Between a motor's rear bracket and its encoder we need a plate with two jobs: hold the rear bearing against thrust, and keep the stator's stray field from the encoder.

From the bracket's rear face and the motor axis:
- Bearing outer ring, 8 across, flush with the face; only its rim outside 7.0 may be touched. The shield within that rim lies 0.15 below the face. It pushes with up to 9 N.
- A hub turns inside: 4 across at first, 6.4 across from 1.4 behind the face.
- Heads of two tie screws, 2.4 across and 0.5 high, at (-5.515, 5.515) and opposite. Epoxy is later injected past the upper one from outside.
- Two M1.6 screws at (4.3, 4.3) and opposite clamp the encoder base through the plate.
- Two 2 mm dowels at (-5.2, 2) and opposite locate that base on the bracket.

Bracket and base are 14.8 wide. The edge is visible. Quantity: 4,000 a year.

Screening calls for soft magnetic steel, and a flat shape with holes calls for a press tool. So it is DC01, pierced and blanked from strip, then painted black because its edge shows.

It is 1.2 thick: more than the 0.5 screw heads, so the base lies flat on it, and less than the 1.4 at which the hub widens. The outline follows its neighbours, 14.8 square with R1.2 corners.

The centre hole is 6.4. The plate thus covers the outer ring's whole rim, while the hub's 4 mm nose turns 1.2 clear. At 9 N the plate hardly bends.

The tie screws' heads get notches, not holes. Each is open to the edge and rounded to R1.3 about the head, which leaves 0.1 round it. The upper one gives the epoxy its way in.

Screw holes are 1.8. The dowel holes are 2.1, so that the dowels locate the base and never the plate.

CAD program (CadQuery, mm):

```python
"""Retainer plate. Shuts the rear bearing in, which pushes against it, and screens the encoder from the stator's field."""

import math
import cadquery as cq

FREE_D = 1.8  # clearance for M1.6
TIE_PCD = 15.6
BOND = 0.02
BAND = 14.8
BAND_R = 1.2
ABUTMENT_D = 6.4  # touches the outer ring only
PLATE_T = 1.2
NOTCH_Y = 4.7
NOTCH_R = 1.3
DOWEL_X = 5.2
DOWEL_Y = 2
DOWEL_FREE_D = 2.1
BASE_SCREW_XY = 4.3


def diagonal(offset, way):
    """Two opposite corners: way 1 is the diagonal of the base screws, -1 that of the tie screws."""
    return [(way * offset, offset), (-way * offset, -offset)]


def slope(angle):
    return math.tan(math.radians(angle))


TIE_XY = TIE_PCD / 2 / math.sqrt(2)
BASE_HOLES = diagonal(BASE_SCREW_XY, 1)
DOWELS = [(-way * DOWEL_X, way * DOWEL_Y) for way in (1, -1)]

edge = BAND / 2
reach = math.hypot(edge - TIE_XY, TIE_XY - NOTCH_Y)
fall = math.degrees(math.asin(NOTCH_R / reach) - math.atan2(TIE_XY - NOTCH_Y, edge - TIE_XY))
side = TIE_XY - NOTCH_R

plate = (
    cq.Workplane("XY")
    .box(BAND, BAND, PLATE_T, centered=(True, True, False))
    .edges("|Z")
    .fillet(BAND_R)
)
for way in (1, -1):  # room for the tie screws' heads
    corners = [(-edge, NOTCH_Y), (-side, NOTCH_Y - (edge - side) * slope(fall)), (-side, edge), (-edge, edge)]
    notch = cq.Workplane("XY").polyline([(way * x, way * y) for x, y in corners]).close().extrude(PLATE_T)
    plate = plate.cut(notch)

plate = (
    plate.edges("|Z")
    .filter(lambda e: abs(abs(e.Center().x) - side) < BOND and abs(e.Center().y) < NOTCH_Y)
    .fillet(NOTCH_R)
)

plate = (
    plate.faces(">Z")
    .workplane(origin=(0, 0, 0))
    .hole(ABUTMENT_D)
    .pushPoints(BASE_HOLES)
    .hole(FREE_D)
    .pushPoints(DOWELS)
    .hole(DOWEL_FREE_D)
)

result = plate
```
